- Keeps falling sand and magnetic dust out of the lower end of a rotating drum, where magnets and a bearing sit.
- Datum: the drum's upright axis and its lower edge.
- Drum: a thin steel shell, 139 mm inside, turning at 30 rpm. It runs out by up to 0.2 mm.
- Fixed seat inside it: a flat ring from radius 55 to 60, facing up, 5 mm above the drum's edge.
- Above the seat, 2 mm are free before the ribs of the magnets' carrier.
- Friction: the motor can spare 0.10 N m for this seal.
- Dry dune sand, surfaces up to 60 °C, days of 12.5 hours.
- Two a year, plus spares; it is replaced in the workshop.

The gap to close is 9.5 mm wide and one side of it moves, so the seal has to be soft and wide. Felt is gentle to a thin shell, bears dry running and holds dust in its fibres. Quartz caught there is harder than the steel and will scratch it, so the test of wear must take in the shell. A rubber lip could be cut from sheet too, but would drag more.

The ring is cut by laser from 1 mm felt. Its inner 5 mm are bonded to the seat; the rest is a free lip that bends easily. At a radius of 69.9 mm it is 0.4 mm larger than the shell's inside, twice the run-out, so it still touches on the far side.

I estimate 0.05 N m of drag, half of what the motor can spare; that and the wear are to be tested. The seat's height helps the lip: 5 mm up inside the shell, it is out of the falling sand.

CAD program (build123d, mm):

```python
"""Felt ring; z = 0 is its underside on the seat, 5 mm above the drum's lower edge. A free lip 5 mm up inside the shell, out of the falling sand. It is cut oversize by twice the shell's run-out, and drags with 0.05 N m."""

from build123d import *

DRUM_R = 70
DRUM_WALL = 0.5
FELT_T = 1
FELT_SEAT = (55, 60)
FELT_OVER = 0.4
ADD = Mode.ADD


def outline(plane, points):
    with BuildSketch(plane) as sketch:
        with BuildLine():
            Polyline(*points, close=True)
        make_face()
    return sketch.sketch


def turned(points, axis=Axis.Z, mode=ADD):
    """A profile of (radius, place along the axis), revolved about Z or Y."""
    revolve(outline(Plane.XZ if axis == Axis.Z else Plane.XY, points), axis, mode=mode)


def tube(inner, outer, ends, axis=Axis.Z, mode=ADD):
    turned([(inner, ends[0]), (outer, ends[0]), (outer, ends[1]), (inner, ends[1])], axis, mode)


with BuildPart() as felt:
    tube(FELT_SEAT[0], DRUM_R - DRUM_WALL + FELT_OVER, (0, FELT_T))

result = felt.part
```
